- A battery tray of about 235 kg slides sideways into a cart's arm. Two of these, one on each side, lead it in and then hold it.
- Datum: the tray's front plate when home. The tray is 848 long behind it and 448 wide.
- The tray runs on strips 8 high on a steel floor plate. This part is welded to that floor, with 3 of play to the tray's side.
- The tray's side lips overhang by 30, about 220 above the floor.
- The front plate is 6.35 thick and is bolted to the guide's end by one M12 x 30 with a 2.5 washer, 25.4 above the floor.
- Jolts: take 1 g along the cart, 2.3 kN against one guide.
- 80 a year.

One piece has to be both a rail and an anchor for an M12 bolt in its end. A bent angle would do for the rail, but would need a nut block for the bolt. Solid flat bar of 50.8 x 25.4 does both: the thread has 6.7 of steel on each side.

The bar stands on its narrow face, well below the tray's lips. Its height puts the bolt 25.4 above the floor, in the middle of the end. It is 700 long, so it leads the tray for most of its 848. A jolt of 2.3 kN spread along it hardly matters, so S235 is enough.

The front corner toward the tray is milled off by 3, to catch a tray that comes in slightly askew.

The bolt reaches 21 into the guide. The thread is 26 deep and the drill goes to 33, so the tap doesn't bottom.

The model, in CadQuery:

```python
"""Tray guide. Leads the tray in along its +x face; the tray's front is bolted to its end, at y = 0."""

import cadquery as cq

PITCH = {3: 0.5, 4: 0.7, 5: 0.8, 6: 1, 8: 1.25, 10: 1.5, 12: 1.75, 16: 2}
GUIDE, GUIDE_LEAD, GUIDE_TAP = (25.4, 700, 50.8), 3, 26

GUIDE_DRILL = GUIDE_TAP + 4 * PITCH[12]

width, length, height = GUIDE
guide = (
    cq.Workplane("XY")
    .box(width, length, height, centered=(True, False, True))
    .edges("|Z and >X and <Y")
    .chamfer(GUIDE_LEAD)
    .cut(cq.Workplane("XZ").circle(12 / 2).extrude(-GUIDE_TAP))
    .cut(cq.Workplane("XZ").circle(10.2 / 2).extrude(-GUIDE_DRILL))
)

result = guide
```
